This housing ties a water swivel to its worm drive: 400 a year, hosed down. Sizes in mm. Datum: joint axis z, wheel's middle z 0, angles from the worm's direction x.

Wheel and rim, both 121.4, turn inside; the rim's seal rubs at z −17. A 121.96 race ring ends at z 50; twelve M5 on 112 (first 15°) and a 6 dowel (270°) tie it to a flange at z 55. Its 100 neck drips at 180°.

Worm at y −72.2: 35 bearings; cap x −53, gearbox x 76, four M5 on 47.

At 90°, radius 74: M12×1 plugs at z 23, 41; M6 valve at z 7. At 198°, radius 73: switch holder, M4 at z −4, 10.

Stops, 700 N m: tooth under z −26 at 105.5°, 12 pin at radius 70.5, M5 ±10°; in half the housings its twin comes round below and meets it, tip at z −36; in the rest, a lug's flat 24 clockwise of −46°, reach 78, below z −27.

Drum, worm barrel, pads and stop dog belong in one piece, because the worm's distance from the wheel must hold under load. I sand cast it in A356-T6 and bore it.

The drum is 134 mm across its middle round a 122 mm bore, a 6 mm wall that draft thins toward both ends. A 5 mm web at the top, with a 100.5 mm hole, is clamped between race ring and flange. A 4 mm slot at 180° lets the drip out.

The worm barrel has a straight 35 mm bore. Its waist is 48 mm across; the ends swell to 58 mm, which leaves 3 mm outside the M5 threads.

At 700 N m the tooth's pin pushes with 9.9 kN, a mean of about 75 MPa on its hole, so that pad is thick and the T6 temper matters. The lug meets a dog 23 mm wide that hangs to z −34. Ports and switch holder get machined pads.

CAD program (build123d, mm):

```python
"""Gear case."""

import math
from build123d import *

LEAD_IN = 1
DRAFT = 1.5
FIT = 0.04
PITCH = {3: 0.5, 4: 0.7, 5: 0.8, 6: 1, 8: 1.25, 10: 1.5}
CLEARANCE = {3: 3.4, 4: 4.5, 5: 5.5, 6: 6.6, 8: 9, 10: 10.5}
DRILL_POINT = 140
PAN_CLOCK = 164.5  # the worm's direction in the whole machine
TILT_RANGE = (-86, 46)
ROWS = (23, 41)
COLLAR_Z = (12, 50)
COLLAR_PCD = 112
COLLAR_SCREWS = 12
LIP_FOOT_D = 100
WEEP_ANGLE = 180
WEEP_SLOT = (4, 3.5)
CASE_DOWEL = ((0, -COLLAR_PCD / 2), 6, 16)
DOWEL_FLOAT = 0.8
STOP_REACH = (63, 78)
STOP_R, STOP_ANGLE = sum(STOP_REACH) / 2, 270 - PAN_CLOCK  # the tooth's middle: radius, and angle from the worm's direction
STOP_PIN_D = 12
STOP_PIN_L = 12
STOP_THREAD = 10.5
STOP_SCREW_ANGLE = 10
STOP_PAD_R = 80
STOP_PAD_W = 46
STOP_PAD_RISE = 14
TILT_LUG_BACK = -24
DOG_HEEL, DOG_W, DOG_TIP = 58, 24, -34  # the tooth's twin passes 2 under it
MAIN_MODULE = 2.5
MAIN_TEETH = 46
MAIN_WORM_D = 29
MAIN_STARTS = 1
MAIN_HELIX = math.degrees(math.asin(MAIN_MODULE * MAIN_STARTS / MAIN_WORM_D))  # under 5 degrees: it locks itself
MAIN_WHEEL_D = MAIN_MODULE * MAIN_TEETH / math.cos(math.radians(MAIN_HELIX))
MAIN_CENTRES = (MAIN_WHEEL_D + MAIN_WORM_D) / 2
HOUSING_BORE = 35
CASE_D, CASE_BORE, CASE_Z, CASE_HOLE = 134, 122, (-26, 55), LIP_FOOT_D + 0.5
WORM_ENDS, WORM_BOSS_D, WORM_WAIST_D, WORM_BOSS_L = (-53, 76), 58, 48, 18
CAP_PCD = 47
CAP_SCREWS = 4
CAP_THREAD = 10.5
PAD_R, PORT_R, PAD_W, PORT_PAD_Z, HOOD_PAD_Z = 73, 74, 24, (-26, 52), (-26, 22)
PLUG_D = 12
RELIEF_Z = 7  # spent grease leaves the wheel's room by a valve
HOOD_ANGLE = 198
HOOD_SCREWS = (-4, 10)
HOOD_THREAD = 7.5


def contour(corners):
    """A closed outline as (point, middle of the arc that reaches it or None). A corner's third number is a chamfer or, if negative, a radius."""
    out = []
    for before, corner, after in zip(corners[-1:] + corners, corners, corners[1:] + corners[:1]):
        here, size = Vector(corner[:2]), corner[2] if len(corner) > 2 else 0
        if not size:
            out.append((here, None))
            continue
        back, on = (Vector(before[:2]) - here).normalized(), (Vector(after[:2]) - here).normalized()
        half = math.radians(back.get_angle(on)) / 2
        reach = size if size > 0 else -size / math.tan(half)
        middle = None if size > 0 else here + (back + on).normalized() * -size * (1 / math.sin(half) - 1)
        out += [(here + back * reach, None), (here + on * reach, middle)]
    return out


def shape(corners, plane=Plane.XZ):
    """The face inside an outline; on the default plane a corner is (radius, height)."""
    points = contour(corners)
    with BuildSketch(plane) as sketch:
        with BuildLine():
            for (start, _), (end, middle) in zip(points[-1:] + points, points):
                if middle is not None:
                    ThreePointArc(start, middle, end)
                elif (end - start).length > 1e-6:
                    Line(start, end)
        make_face()
    return sketch.sketch


def turn(corners, mode=Mode.ADD, plane=Plane.XY):
    """Revolves an outline about the plane's normal."""
    return revolve(shape(corners, Plane(plane.origin, plane.x_dir, -plane.y_dir)), Axis(plane.origin, plane.z_dir), mode=mode)


def band(inner, outer, low, high, edge=0):
    return [(inner / 2, low, edge * bool(inner)), (outer / 2, low, edge), (outer / 2, high, edge), (inner / 2, high, edge * bool(inner))]


def oblong(left, right, low, high, radius=0):
    return [(left, low, -radius), (right, low, -radius), (right, high, -radius), (left, high, -radius)]


def facing(origin, normal, x=None):
    return Plane(origin=origin, x_dir=x, z_dir=normal)


def polar(radius, angle):
    return radius * math.cos(math.radians(angle)), radius * math.sin(math.radians(angle))


def circle(diameter, count, start=None):
    """Points on a pitch circle; by default they straddle the x axis."""
    return [polar(diameter / 2, (180 / count if start is None else start) + 360 * k / count) for k in range(count)]


def radial(radius, angle, z):
    """The plane that faces outward at that place on a drum."""
    return facing((*polar(radius, angle), z), (*polar(1, angle), 0), (0, 0, 1))


def sink(plane, points, corners):
    """Cuts a round hollow at each point of a plane that faces out of the metal."""
    with BuildPart() as cutter:
        turn(corners)
    add([plane.location * Pos(*point) * cutter.part for point in points], mode=Mode.SUBTRACT)


def hole(plane, points, diameter, depth, above=1):
    sink(plane, points, band(0, diameter, -depth, above))


def tap_drill(size, depth, pitch=None):
    """Diameter and full depth of the hole under a thread."""
    pitch = pitch or PITCH[size]
    return round((size - pitch) * 20) / 20, depth + 2 * pitch


def tapped(plane, points, size, depth):
    core, deep = tap_drill(size, depth)
    point = core / 2 / math.tan(math.radians(DRILL_POINT / 2))
    sink(plane, points, [(0, 1), (size / 2, 1), (size / 2, -depth), (core / 2, -depth), (core / 2, -deep), (0, -deep - point)])


def drafted(corners, low, high, plane=Plane.XY):
    """A block that tapers both ways from the parting plane."""
    for amount in (low, high):
        extrude(shape(corners, plane), abs(amount), dir=plane.z_dir * math.copysign(1, amount), taper=DRAFT)


def dowel_slot(plane, dowel, depth):
    with BuildSketch(plane) as slot:
        with Locations(dowel[0]):
            SlotCenterToCenter(DOWEL_FLOAT, dowel[1] + FIT, rotation=90)
    extrude(slot.sketch, -depth, mode=Mode.SUBTRACT)


STOP_SCREWS = [polar(STOP_R, way * STOP_SCREW_ANGLE) for way in (-1, 1)]
CASE_STOP = facing((0, 0, CASE_Z[0]), (0, 0, -1), (*polar(1, STOP_ANGLE), 0))


def stop_seat(plane):
    hole(plane, [(STOP_R, 0)], STOP_PIN_D, STOP_PIN_L + LEAD_IN)
    tapped(plane, STOP_SCREWS, 5, STOP_THREAD)


COLLAR_HOLES = circle(COLLAR_PCD, COLLAR_SCREWS)
WORM_AXIS = facing((0, -MAIN_CENTRES, 0), (1, 0, 0), (0, 1, 0))
WORM_FACES = [facing((WORM_ENDS[0], -MAIN_CENTRES, 0), (-1, 0, 0), (0, 1, 0)), WORM_AXIS.offset(WORM_ENDS[1])]
CASE_ROOM = [(0, CASE_Z[0] - 1), (CASE_BORE / 2 + 0.8, CASE_Z[0] - 1), (CASE_BORE / 2 + 0.8, CASE_Z[0]), (CASE_BORE / 2, CASE_Z[0] + 2), (CASE_BORE / 2, COLLAR_Z[1]),
             (CASE_HOLE / 2, COLLAR_Z[1]), (CASE_HOLE / 2, CASE_Z[1] + 1), (0, CASE_Z[1] + 1)]


def rise_flank(turned=0):
    """The flat of the lug that meets the dog, facing out of the lug, with the lug turned about the joint by an angle; it has draft for both moulds."""
    lean = math.tan(math.radians(DRAFT))
    return Plane(Rot(0, 0, turned) * facing((STOP_R, TILT_LUG_BACK, DOG_TIP), (lean, -1, lean)).location)


def stop_dog():
    with BuildPart() as dog:
        extrude(shape(oblong(DOG_HEEL, STOP_PAD_R, TILT_LUG_BACK - DOG_W, TILT_LUG_BACK + 3), Plane.XY.rotated((0, 0, -TILT_RANGE[1]))), -DOG_TIP, dir=(0, 0, -1), taper=DRAFT)
        split(bisect_by=rise_flank(-TILT_RANGE[1]), keep=Keep.TOP)
    return dog.part


def stop_pad():
    low, root = CASE_Z[0], CASE_BORE / 2 - 2
    with BuildPart() as pad:
        drafted(oblong(0, CASE_D, -STOP_PAD_W / 2, STOP_PAD_W / 2), low, STOP_PAD_RISE, Plane.XY.rotated((0, 0, STOP_ANGLE)))
        turn([(root, low), (STOP_PAD_R, low), (STOP_PAD_R - low * math.tan(math.radians(DRAFT)), 0), (root, STOP_PAD_RISE)], Mode.INTERSECT)
    return pad.part


def gear_case_casting():
    """Drum, worm barrel, three pads and the dog."""
    (low, high), lean = CASE_Z, math.tan(math.radians(DRAFT))
    (free, driven), boss, waist = WORM_ENDS, WORM_BOSS_D / 2, WORM_WAIST_D / 2
    with BuildPart() as case:
        turn([(0, low), (CASE_D / 2 + low * lean, low), (CASE_D / 2, 0), (CASE_D / 2 - high * lean, high), (0, high)])
        turn([(0, free), (boss, free), (boss, free + WORM_BOSS_L, -4), (waist, free + WORM_BOSS_L + 8, -4), (waist, driven - WORM_BOSS_L - 8, -4),
              (boss, driven - WORM_BOSS_L, -4), (boss, driven), (0, driven)], plane=WORM_AXIS)
        for angle, face, (bottom, top) in ((90, PORT_R, PORT_PAD_Z), (HOOD_ANGLE, PAD_R, HOOD_PAD_Z)):
            drafted(oblong(CASE_D / 2 - 10, face + 3, -PAD_W / 2, PAD_W / 2), bottom, top, Plane.XY.rotated((0, 0, angle)))
        add([stop_pad(), stop_dog()])
    return case.part


BORE_LEAD = [(0, 0), (HOUSING_BORE / 2 + LEAD_IN, 0), (HOUSING_BORE / 2, -LEAD_IN), (0, -LEAD_IN)]

with BuildPart() as case:
    add(gear_case_casting())
    turn(CASE_ROOM, Mode.SUBTRACT)
    hole(Plane.XY.offset(CASE_Z[1]), COLLAR_HOLES, CLEARANCE[5], CASE_Z[1] - COLLAR_Z[1] + 1)
    dowel_slot(Plane.XY.offset(CASE_Z[1]), CASE_DOWEL, CASE_Z[1] - COLLAR_Z[1] + 1)
    extrude(shape(oblong(0, CASE_D, -WEEP_SLOT[0] / 2, WEEP_SLOT[0] / 2), Plane.XY.rotated((0, 0, WEEP_ANGLE)).offset(CASE_Z[1])), WEEP_SLOT[1], dir=(0, 0, -1), mode=Mode.SUBTRACT)
    hole(WORM_FACES[1], [(0, 0)], HOUSING_BORE, WORM_ENDS[1] - WORM_ENDS[0] + 1)
    for face in WORM_FACES:
        sink(face, [(0, 0)], BORE_LEAD)
        tapped(face, circle(CAP_PCD, CAP_SCREWS), 5, CAP_THREAD)
    for angle, face, low, half, depth in ((90, PORT_R, 0, STOP_PAD_W, STOP_PAD_R - PAD_R), (HOOD_ANGLE, PAD_R, CASE_Z[0] - 1, PAD_W, 5)):
        extrude(shape(oblong(low, CASE_Z[1], -half, half), radial(face, angle, 0)), depth, dir=(*polar(1, angle), 0), mode=Mode.SUBTRACT)
    stop_seat(CASE_STOP)
    hole(radial(PORT_R, 90, 0), [(z, 0) for z in ROWS], PLUG_D, PORT_R - CASE_BORE / 2 + 2)
    hole(radial(PORT_R, 90, RELIEF_Z), [(0, 0)], 6, PORT_R - CASE_BORE / 2 + 2)
    tapped(radial(PAD_R, HOOD_ANGLE, 0), [(z, 0) for z in HOOD_SCREWS], 4, HOOD_THREAD)

result = case.part
```
